A three-pole 160 A contactor needs one cross member that spans two upright earthed rails and carries all its other parts.
- Datum: the line through the two M12 rail bolts. x runs along it, y downward.
- Rail bolts: x = -182 and 168. One fitter hangs the 6.15 kg unit alone on bolts already started.
- Neighbours stand on a plane 10 mm in front of the rails. All screws enter from the front.
- Bearing brackets: M6 at (127, 0), (142, 0), (-152, ±8).
- Pole base: M6 at (-47, 0), (55, 0); its groove is 30.4 mm wide, 10 mm deep.
- Magnet: M5 at (-125, 10), (-111, 10); M6 at (-118, -2).
- Return spring: M6 at (86, -4). Earth lug: M8 at (-80, -4).
- Contact forces, 57 N together, act midway between bearings 320 mm apart. Bending must stay small against a 7.7 mm contact gap.
- Dry cabinet; 12,000 a year.

Everything mounts on one plane, within 10 mm of one line, so a flat bar is enough. I saw it from bright-drawn 30 x 10 mm S235, which fits the pole base's groove as delivered, and cut it to 380 mm. It is zinc-plated and needs no die.

The two mounting openings differ so that one person can hang the unit. At one end a 13 mm slot opens lengthwise and slides behind the first bolt. Near the other end a 13 mm notch opens downward and drops over the second. Both have round ends, as the cutter leaves them, and 8.5 mm of steel remains beside the slot and above the notch.

All eleven screw holes are tapped through, so every screw goes in from the front and needs no nut behind. The 10 mm thickness gives even the M8 earth hole 1.25 diameters of thread.

Bending under the contact forces is 57 x 320³ / (48 x 210,000 x 2,500) = 0.07 mm, about 1 % of the contact gap.

The part in FreeCAD (millimetres):

```python
"""Bar."""

import FreeCAD as App
import Part
from FreeCAD import Vector

BAR_L, BAR_W, BAR_T = 380, 30, 10
NOTCH_X, MOUNT_CENTRES, MOUNT_SLOT = 168, 350, 13  # slots for two M12 bolts
RIGHT_BOLTS = [(127, 0), (142, 0)]
LEFT_BOLTS = [(-152, -8), (-152, 8)]
RETURN_X = 86
RETURN_Y = -4
EARTH = (-80, -4)  # M8 bolt for the earth lug
POLE_PITCH, MIDDLE_X = 51, 4
POLES = [MIDDLE_X + POLE_PITCH * k for k in (-1, 0, 1)]
MAGNET_X = -118
LEG = 21
LEGS_Y = (-86, -42)
RETAINER_REACH = 19
RETAINERS_Y = (LEGS_Y[0] - RETAINER_REACH, LEGS_Y[1] + LEG + RETAINER_REACH)
CHANNEL_SCREW_X, CHANNEL_SCREW_Y = 7, 10
SIDES = (-1, 1)
BAR_THREADS = {5: [(MAGNET_X + s * CHANNEL_SCREW_X, CHANNEL_SCREW_Y) for s in SIDES],
               6: [*RIGHT_BOLTS, *LEFT_BOLTS, (RETURN_X, RETURN_Y), (POLES[0], 0), (POLES[2], 0), (MAGNET_X, RETAINERS_Y[1])], 8: [EARTH]}


def open_slot(x, angle):
    """Slot with its round end centred on (x, 0), running out of the bar at the angle."""
    r = MOUNT_SLOT / 2
    sides = Part.makePolygon([Vector(0, r, 0), Vector(BAR_W, r, 0), Vector(BAR_W, -r, 0), Vector(0, -r, 0)])
    end = Part.Arc(Vector(0, -r, 0), Vector(-r, 0, 0), Vector(0, r, 0)).toShape()
    slot = Part.Face(Part.Wire(sides.Edges + [end])).extrude(Vector(0, 0, BAR_T))
    slot.Placement = App.Placement(Vector(x, 0, 0), App.Rotation(Vector(0, 0, 1), angle))
    return slot


bar = Part.makeBox(BAR_L, BAR_W, BAR_T, Vector(-BAR_L / 2, -BAR_W / 2, 0))
cuts = [open_slot(NOTCH_X, 90), open_slot(NOTCH_X - MOUNT_CENTRES, 180)]
for thread, places in BAR_THREADS.items():
    for x, y in places:
        cuts.append(Part.makeCylinder(thread / 2, BAR_T, Vector(x, y, 0)))

result = bar.cut(cuts)
Part.show(result)
```
